- Brings the light of five indicator LEDs from a circuit board to the front of a plastic cover.
- Datum: board's top face, at the middle LED. Z points to the front; the LEDs lie along Y at 4 mm pitch.
- Keep 1.2 mm above the board free for the LEDs.
- The cover's roof runs from Z 14.4 to 16.4, with a 2.9 mm hole over each LED. Light should end flush with the front.
- Two plastic studs, 2 mm across, hang from the roof at Y ±12.
- Nearest walls: 4.2 mm to one side in X, and Y -15.2.
- Each signal must be told from its neighbour.
- No load but its own weight; air inside up to about 81 °C.
- One per unit, 20,000 units a year.

Five loose pipes would mean five handlings for every unit, so all five are one moulding in clear polycarbonate, which stands 81 °C easily. A polished mould keeps the faces clear.

The pipes are 2.4 mm across at a tie bar of 5 x 29 x 2 mm. The bar lies against the roof, which sets the height: the pipes pass 2 mm through the holes and end flush, with 0.25 mm of room all round. Downward they run 11 mm and stop 1.4 mm above the board. They taper by 1 degree a side to leave the mould.

The bar's two 2.2 mm holes take the studs, whose ends are melted over to hold it. Parting line and gate are on the bar, so no pipe bears a mark. Between the pipes there is 1.6 mm of air, but the bar still joins them and will pass a little light across. That needs a look in a dark cabinet.

The model, in FreeCAD:

```python
"""Light guide."""

import math

import FreeCAD as App
import Part
from FreeCAD import Vector

EDGE = 1
BLEND = 0.4
BREAK = 0.25
DEPTH = 28
WALL = 2
DRAFT = 1
SEAM = 10
BOARD_T = 1.6
BOARD_TOP = SEAM + BOARD_T
ROOF = DEPTH - BOARD_TOP
LIGHTS, LIGHT_PITCH = 5, 4
PIPE_D = 2.4
PIPE_LIFT = 1.4
BAR_W = 5
BAR_T = 2
BAR_AT = ROOF - WALL - BAR_T
STUD_HOLE = 2.2
STUD_PITCH = (LIGHTS + 1) * LIGHT_PITCH

Z_AXIS = Vector(0, 0, 1)


def pin_radius(length):
    """Radius of a drafted pipe at a length from the bar."""
    return PIPE_D / 2 - length * math.tan(math.radians(DRAFT))


# Five pipes on a tie bar, which is staked under the cover's roof
bar_top = BAR_AT + BAR_T
lean = BAR_T * math.tan(math.radians(DRAFT))
half_w = BAR_W / 2
half_l = (STUD_PITCH + BAR_W) / 2
corner_x = half_w - EDGE
corner_y = half_l - EDGE

# Drafted long sides, between the corners
across = Part.Face(
    Part.makePolygon(
        [
            Vector(-half_w, -corner_y, BAR_AT),
            Vector(half_w, -corner_y, BAR_AT),
            Vector(half_w - lean, -corner_y, bar_top),
            Vector(-half_w + lean, -corner_y, bar_top),
            Vector(-half_w, -corner_y, BAR_AT),
        ]
    )
).extrude(Vector(0, 2 * corner_y, 0))

# Drafted ends, between the corners
along = Part.Face(
    Part.makePolygon(
        [
            Vector(-corner_x, -half_l, BAR_AT),
            Vector(-corner_x, half_l, BAR_AT),
            Vector(-corner_x, half_l - lean, bar_top),
            Vector(-corner_x, -half_l + lean, bar_top),
            Vector(-corner_x, -half_l, BAR_AT),
        ]
    )
).extrude(Vector(2 * corner_x, 0, 0))

# Drafted round corners, a quarter cone each
corners = []
for sx, sy, turn in ((1, 1, 0), (-1, 1, 90), (-1, -1, 180), (1, -1, 270)):
    centre = Vector(sx * corner_x, sy * corner_y, BAR_AT)
    corner = Part.makeCone(EDGE, EDGE - lean, BAR_T, centre, Z_AXIS, 90)
    corner.rotate(centre, Z_AXIS, turn)
    corners.append(corner)

bar = across.multiFuse([along] + corners).removeSplitter()

pipe_profile = [
    (0, PIPE_LIFT),
    (pin_radius(BAR_AT - PIPE_LIFT), PIPE_LIFT),
    (PIPE_D / 2, BAR_AT),
    (PIPE_D / 2, bar_top),
    (pin_radius(ROOF - BLEND - bar_top), ROOF - BLEND),
    (pin_radius(ROOF - bar_top) - BLEND, ROOF),
    (0, ROOF),
    (0, PIPE_LIFT),
]
pipe = Part.Face(Part.makePolygon([Vector(r, 0, z) for r, z in pipe_profile])).revolve(
    Vector(0, 0, 0), Z_AXIS, 360
)
pipes = [
    pipe.translated(Vector(0, (i - (LIGHTS - 1) / 2) * LIGHT_PITCH, 0))
    for i in range(LIGHTS)
]

guide = bar.multiFuse(pipes).removeSplitter()
pipe_roots = [
    edge
    for edge in guide.Edges
    if isinstance(edge.Curve, Part.Circle)
    and abs(edge.Curve.Radius - PIPE_D / 2) < 1e-3
    and abs(edge.Curve.Center.z - BAR_AT) < 1e-3
]
guide = guide.makeFillet(BREAK, pipe_roots)

sink_r = STUD_HOLE / 2 + BLEND
sink_h = sink_r / math.tan(math.radians(82 / 2))
for y in (-STUD_PITCH / 2, STUD_PITCH / 2):
    hole = Part.makeCylinder(STUD_HOLE / 2, BAR_T + 2, Vector(0, y, BAR_AT - 1))
    sink = Part.makeCone(0, sink_r, sink_h, Vector(0, y, bar_top - sink_h))
    guide = guide.cut(hole).cut(sink)

result = guide
Part.show(result)
```
